Our RF generator has a dry three-limb transformer with two windings on each limb, one inside the other. Please design the insulating wall that stands between them.

Measure from the limb's axis and from the top of the lower yoke:
- The inner winding carries 400 V. It is 196 mm in outside diameter and stands from 40 to 580 mm.
- The outer winding peaks at 12.6 kV. Its bore is 244 mm and it stands from 80 to 540 mm.
- At each end of the limb, four blocks 30 mm wide offer flat seats at 40 and 580 mm, out to a radius of 116 mm.

Cooling air has to rise on both sides of the wall. The windings may reach 150 °C, where a thermal switch trips. The finished transformer is soaked in varnish. We need 90 walls a year.

The wall has to separate 12.6 kV from 400 V and still leave two air channels. I make it a closed tube, 214 mm in bore and 220 mm outside, so there is no seam for a discharge to follow.

It leaves 9 mm to the inner winding and 12 mm to the outer one. Even if all the voltage stood across this air, the field would be 12.6 / 21 = 0.6 kV/mm, against about 3 kV/mm at which air breaks down.

The tube is 540 mm long and fills the space between the seats. It therefore reaches 40 mm past each end of the high-voltage winding, where a wall no longer than that winding would leave a straight path across. With a radius of 110 mm it stands fully on the seats, and air enters between the blocks.

Aramid paper bears 150 °C and takes up the varnish. It is wound on a plain round mandrel to a 3 mm wall, which needs no moulding tool.

CAD program (CadQuery, mm):

```python
"""Winding barrier."""

import cadquery as cq

LIMB_H = 620
BLOCK_HEIGHTS = (40, 80)
BARRIER_DS = (214, 220)


def ring(outer, inner, z0, z1):
    return (
        cq.Workplane("XY", origin=(0, 0, z0))
        .circle(outer / 2)
        .circle(inner / 2)
        .extrude(z1 - z0)
    )


result = ring(*BARRIER_DS[::-1], BLOCK_HEIGHTS[0], LIMB_H - BLOCK_HEIGHTS[0])
```
